This is the main upright of a router gantry's left column. It joins the beam's saddle to the shoe on the guide blocks, and carries the drive. Saddle and shoe are mild steel.

Datum: y back from the beam's middle, z up from its underside.
- Saddle: underside at z -19, y ±90.
- Shoe: against the inner face, z -265 to -245.5, y -225 to 115. The rail runs 41.5 inside that face.
- Belt drive: on the outer face, 170 wide, z -423 to -183. Its 54 mm boss passes through at y 22.5, z -337.7, and needs 1.5 mm of vertical setting each way. M8 screws at y -48.5 and 93.5, z -408.7, and at y -51.5 and 96.5, z -227.7.
- End buffers, 30 across: at z -375 they meet edges at y -98 and y 115 with 2.4 kN.
- Also a home switch near y 24, z -400, an oil tee near y 125, z -215, and a sheet cover over the front.

With the carriage at its end of the beam, the column carries 2.2 kN. 120 a year.

One plate from saddle to shoe gives the shortest load path. I cut it from 20 mm S235 by plasma. That is thick enough for M8 threads right through, for M4 threads in its edge and for a buffer to strike edge-on.

The outline follows the neighbours. The top is 162 mm wide under the saddle. The front then slopes out to y -223 to back the shoe, and steps in to -98 for the front buffer. The rear bulges to 145 beside the oil tee and returns to 115 for the rear buffer. The foot ends at z -425, just below the drive.

The rail's offset bends the plate with 2.2 kN x 51.5 mm = 113 N m. At the narrow top that gives 113,000 / (162 x 20² / 6) = 10 N/mm².

The boss passes through an upright slot of 60 x 56 mm, so the drive can be set into mesh. Threads for drive, switch, tee and cover, and the tee's 11 mm feed hole, are drilled in a jig after welding, when the column has its final shape.

The model, in CadQuery:

```python
"""Left column plate."""

import math
import cadquery as cq

FRONT = (0, -1, 0)
INSIDE = (1, 0, 0)
PITCH = {3: 0.5, 4: 0.7}
TAP_DRILL = {3: 2.5, 4: 3.3}


def spot(point, way):
    return cq.Location(cq.Plane(origin=point, normal=way))


def row(count, pitch, middle=0):
    return [middle + (k - (count - 1) / 2) * pitch for k in range(count)]


SHEET = 1.5
LEAD_HOLE = 11  # for a thin lead with its plug, or an oil tube
SKIM = 0.5
MODULE = 1.25
TURN_FEED = 100
PINION_R = TURN_FEED / math.tau
MESH = PINION_R - MODULE  # from the pinion's axis to the rack's tips
Y_RACK_TIPS = 657
GANTRY_Z = 980
COLUMN_T = 20
COLUMN_TOP, COLUMN_LOW = 2 * SKIM - COLUMN_T, -425
NOSE = [(-90, COLUMN_TOP), (-223, COLUMN_TOP - 133), (-223, -308), (-200, -340), (-98, -340), (-98, COLUMN_LOW)]  # y and z
TAIL = [(72, COLUMN_TOP), (145, -150), (145, -260), (115, -335), (115, COLUMN_LOW)]
PINION_Y, PINION_Z = 22.5, Y_RACK_TIPS - MESH - GANTRY_Z
NOSE_FIX = dict(d=4, length=10, grip=SHEET, places=[
    *[spot((0, NOSE[0][0] - run, COLUMN_TOP - run), (0, -1, 1)) for run in (22, 68, 114)],
    spot((0, NOSE[1][0], -232), FRONT), spot((0, NOSE[4][0], -405), FRONT)])
BOSS_D = 54
ADJUST = 4
CASE_SCREW = 8
CASE_PLACES = [*[(y, PINION_Z - 71) for y in row(2, 142, PINION_Y)], *[(y, PINION_Z + 110) for y in row(2, 148, PINION_Y)]]  # y and z
SENSOR = (36, 18, 18)  # it senses through the half of its top that is free of screws
SENSOR_Y, SENSOR_Z = 24, -400  # 36 clear of the pinion, 68 of the rack
SENSOR_FIX = dict(d=3, length=20, grip=SENSOR[2], sink=3.5,
                  places=[spot((COLUMN_T / 2, SENSOR_Y + y, SENSOR_Z), INSIDE) for y in (12, 0)])
TEE_Y, TEE_Z = 125, -215  # each is fed through its column plate
TEE_FIX = dict(d=4, length=12, grip=4, places=[spot((COLUMN_T / 2, TEE_Y, z), INSIDE) for z in row(2, 30, TEE_Z)])


def tap(body, d, length, grip, places, sink=0):
    """Blind tapped holes for a set of screws, with the drill's bore and point below."""
    core = TAP_DRILL[d]
    deep = math.ceil(length - grip + sink + 1.5 * PITCH[d])
    drilled = deep + math.ceil(2 * PITCH[d])
    cutter = (
        cq.Workplane("XZ")
        .polyline([(0, 0), (d / 2, 0), (d / 2, -deep), (core / 2, -deep), (core / 2, -drilled),
                   (0, -drilled - core / 2 / math.tan(math.radians(59)))])
        .close()
        .revolve(360, (0, 0, 0), (0, 1, 0))
        .val()
    )
    for place in places:
        body = body.cut(cq.Workplane(obj=cutter.moved(place)))
    return body


plate = (
    cq.Workplane("YZ")
    .polyline(NOSE + TAIL[::-1])
    .close()
    .extrude(COLUMN_T / 2, both=True)
    .edges("|X")
    .fillet(3)
)
plate = plate.cut(
    cq.Workplane("YZ")
    .pushPoints([(PINION_Y, PINION_Z)])
    .slot2D(BOSS_D + 2 + ADJUST, BOSS_D + 2, 90)
    .extrude(COLUMN_T, both=True)
)
plate = plate.cut(cq.Workplane("YZ").pushPoints(CASE_PLACES).circle(CASE_SCREW / 2).extrude(COLUMN_T, both=True))
plate = tap(plate, **NOSE_FIX)
plate = tap(plate, **SENSOR_FIX)
plate = tap(plate, **TEE_FIX)
plate = plate.cut(cq.Workplane("YZ").pushPoints([(TEE_Y, TEE_Z)]).circle(LEAD_HOLE / 2).extrude(COLUMN_T, both=True))

result = plate
```
